Design the control by which a person switches a household circuit breaker. Angles are seen from its right side, with the front at the left.
- Turns on a 2 mm steel rivet, 56.6 mm in front of the rail floor, in a 14.6 mm bore between bosses 11.5 mm apart
- Outside the bosses the case has hubs 14.4 mm across
- Swings from 43° below straight forward (OFF) to 43° above (ON)
- Moves a 1.5 mm wire link, whose leg enters 4.6 mm from the right, 4.8 mm from the axis and 86.5° ahead of the handle in the ON direction; it pushes with 21 N
- Return spring: 6.2 mm coil round the axis, 1.2 mm inside the left face; its 0.4 mm leg bears on the toggle
- At OFF, a 1 mm sealing wire passes right through, 5.9 mm in front of the axis
- Survives a 30 N push
- Stays within 18 mm width and 80 mm from the rail floor
- 2,000,000 a year

A drum 14 mm across and 11.2 mm long fills the bore and carries link, spring and handle in one moulding of PA6-GF30.

The handle widens to 16 mm once it is clear of the hubs, which gives the finger nearly the whole module. It reaches 14.2 mm from the axis, or 71 mm from the rail floor at mid-swing. At the drum it is 4.9 mm thick and 11.2 mm wide. Even with the lever taken to the axis, the push gives 30 × 12.3/45 = 8 MPa.

A solid drum would sink and warp, so it is cored from both sides to a middle web and a rim of about 1.2 mm. Among the bosses that remain are one round the link's 1.64 mm hole on the right and a peg for the spring's leg on the left.

A groove 1.4 mm wide and 1.8 mm deep runs across the rim. At OFF it lines up with the sealing wire, which then blocks the drum.

The model, in FreeCAD:

```python
"""Toggle. Drawn in the OFF position, from the middle of its axis: x to the back, y up, z to the right."""

import FreeCAD as App
import Part
from FreeCAD import Vector
from math import cos, radians, sin, tan


def polar(radius, angle, centre=(0, 0)):
    return centre[0] + radius * cos(radians(angle)), centre[1] + radius * sin(radians(angle))


def turned(point, angle, centre=(0, 0)):
    return polar(point[1], angle + 90, polar(point[0], angle, centre))


DRAFT = 0.6
PLAY = 0.1
HUB_R = 7.2
PINHOLE_R = 5.9
PINHOLE_D = 1.3
RIVET_D = 2
HANDLE_OFF, THROW, HANDLE_REACH, HANDLE_ROOT, HANDLE_TIP = 223, 86, 12.3, 3.1, 1.95
DRUM_R, DRUM_END, HANDLE_END, AXLE_R = 7, 5.6, 8, 2.4
CRANK_R, CRANK_ON = 4.8, 50.5  # at ON the toggle stands 22 degrees past dead centre
LINK_D = 1.5
RUNNING = 0.07
TOGGLE_SPRING = dict(wire=0.4, radius=2.9, turns=4.75)
TOGGLE_SPRING_AT = (30, -4.6)
PEG_R = 1


def peg(spring, start, along):
    """Where a peg bears on a torsion spring's first leg (along < 0) or last leg (along > 0)."""
    reach = spring["radius"] + spring["wire"] / 2 + PEG_R
    return turned((reach, along), start + (along > 0) * 360 * spring["turns"])


def disc(centre, radius, start, end, draft=DRAFT):
    """A disc at z = start, extruded to z = end and narrowing on the way; a negative draft widens it."""
    height = abs(end - start)
    return Part.makeCone(radius, radius - height * tan(radians(draft)), height,
                         Vector(centre[0], centre[1], start), Vector(0, 0, end - start))


def prism(outline, start, end):
    """The outline at z = start, extruded to z = end and narrowing on the way."""
    inset = abs(end - start) * tan(radians(DRAFT))
    return Part.makeLoft([outline(0, start), outline(inset, end)], True, True)


def oval(centre, length, width, angle, start, end):
    x = (length - width) / 2

    def outline(inset, z):
        r = width / 2 - inset
        return Part.Wire([
            Part.LineSegment(Vector(-x, -r, z), Vector(x, -r, z)).toShape(),
            Part.Arc(Vector(x, -r, z), Vector(x + r, 0, z), Vector(x, r, z)).toShape(),
            Part.LineSegment(Vector(x, r, z), Vector(-x, r, z)).toShape(),
            Part.Arc(Vector(-x, r, z), Vector(-x - r, 0, z), Vector(-x, -r, z)).toShape(),
        ])

    solid = prism(outline, start, end)
    solid.Placement = App.Placement(Vector(centre[0], centre[1], 0), App.Rotation(Vector(0, 0, 1), angle))
    return solid


def handle_outline(inset, z):
    root, tip = HANDLE_ROOT - inset, HANDLE_TIP - inset
    return Part.Wire([
        Part.LineSegment(Vector(0, -root, z), Vector(HANDLE_REACH, -tip, z)).toShape(),
        Part.Arc(Vector(HANDLE_REACH, -tip, z), Vector(HANDLE_REACH + tip, 0, z),
                 Vector(HANDLE_REACH, tip, z)).toShape(),
        Part.LineSegment(Vector(HANDLE_REACH, tip, z), Vector(0, root, z)).toShape(),
        Part.LineSegment(Vector(0, root, z), Vector(0, -root, z)).toShape(),
    ])


def half(boss, boss_r):
    """The half above z = 0, with a boss left standing in its hollow."""
    handle = prism(handle_outline, 0, HANDLE_END)
    handle.rotate(Vector(0, 0, 0), Vector(0, 0, 1), HANDLE_OFF)
    # above the drum's end the handle keeps clear of the hub
    clear_r = HUB_R + 0.25 + DRUM_END * tan(radians(DRAFT))
    handle = handle.cut(disc((0, 0), clear_r, DRUM_END, HANDLE_END + 1, -DRAFT))
    body = disc((0, 0), DRUM_R, 0, DRUM_END).fuse(handle).removeSplitter()

    body = body.cut(oval(polar(10.7, HANDLE_OFF), 5, 1.95, HANDLE_OFF, HANDLE_END, 0.6))
    hollow = disc((0, 0), DRUM_R - 1.2, DRUM_END, 0.6)
    for centre, radius in ((0, 0), AXLE_R), (pinhole, 1.8), (boss, boss_r):
        hollow = hollow.cut(disc(centre, radius, DRUM_END, 0.6, -DRAFT))
    body = body.cut(hollow)
    return body.cut(oval(polar(PINHOLE_R + 1, 180), PINHOLE_D + 2.1, PINHOLE_D + PLAY, 0, DRUM_END, 0))


def countersunk(body, centre, radius, sink_r, depth, angle=82):
    """Drills a countersunk hole down from the drum's upper end."""
    top, down = Vector(centre[0], centre[1], DRUM_END), Vector(0, 0, -1)
    body = body.cut(Part.makeCylinder(radius, depth, top, down))
    return body.cut(Part.makeCone(sink_r, 0, sink_r / tan(radians(angle / 2)), top, down))


LINK_SEAT = (LINK_D / 2 + RUNNING, LINK_D / 2 + RUNNING + 0.4)

crank, pinhole = polar(CRANK_R, CRANK_ON + THROW), polar(PINHOLE_R, 180)
upper = half(crank, 2.7)
lower = half(peg(TOGGLE_SPRING, TOGGLE_SPRING_AT[0], -3), PEG_R).mirror(Vector(0, 0, 0), Vector(0, 0, 1))
part = upper.fuse(lower).removeSplitter()
# leads the rivet in
part = countersunk(part, (0, 0), RIVET_D / 2 + 0.08, RIVET_D / 2 + 0.6, 2 * DRUM_END + 1)
# the link's seat
part = countersunk(part, crank, *LINK_SEAT, DRUM_END - 0.6, 70)

result = part.removeSplitter()
Part.show(result)
```
